- Carries one fanless computer in an open equipment tower. Two a year.
- Datum: the tower's middle.
- Supports: two rails of slotted profile, 20 mm wide, centred 158 mm to the front and rear. M5 slot nuts sit in them 60 mm to each side.
- Tower posts leave 190 mm of width between them.
- Computer: 230 x 164 x 62 mm, 3.2 kg, with four M4 threads in its underside on a 190 x 120 mm pattern. It is cooled by air.
- The vehicle tilts by 25° and jolts over rocks at walking pace or slower.
- The computer should come out with its shelf, from the front or rear.

The computer's own case is stiff, so the shelf only has to bridge from it to the rails. It is a flat 2 mm sheet of 5052, 336 x 150 mm, which reaches to the outer edges of both rails. Laser cutting makes it in one step, without bends.

Half the weight, 16 N, acts 63 mm from each rail's screws: 16 x 63 / (150 x 2² / 6) = 10 MPa. That leaves ample room for jolts.

An opening of 160 x 90 mm lets air reach the computer's underside. It ends 15 mm short of the line of M4 holes on every side.

Four 5.5 mm holes take the M5 screws into the slot nuts, whose slots allow some adjustment along the rails. The corners have 4 mm radii, and the sheet is anodised black.

The part in CadQuery (millimetres):

```python
"""Shelf."""

import cadquery as cq

CELL = 20
TOWER_X = (-196, 120)
TOWER_MID = sum(TOWER_X) / 2
LONG_L = TOWER_X[1] - TOWER_X[0] - CELL
SHEET_T = 2
SHELF_W = 150
SHELF_HOLES = [(x - TOWER_MID, y) for x in TOWER_X for y in (-60, 60)]
PC_HOLES = [(x, y) for x in (-95, 95) for y in (-60, 60)]

pocket = (
    cq.Workplane("XY")
    .box(160, 90, SHEET_T, centered=(True, True, False))
    .edges("|Z")
    .fillet(10)
)

shelf = (
    cq.Workplane("XY")
    .box(LONG_L + 2 * CELL, SHELF_W, SHEET_T, centered=(True, True, False))
    .edges("|Z")
    .fillet(4)
    .cut(pocket)
    .faces(">Z")
    .workplane(origin=(0, 0, SHEET_T))
    .pushPoints(SHELF_HOLES)
    .hole(5.5)
    .faces(">Z")
    .workplane(origin=(0, 0, SHEET_T))
    .pushPoints(PC_HOLES)
    .hole(4.5)
)

result = shelf
```
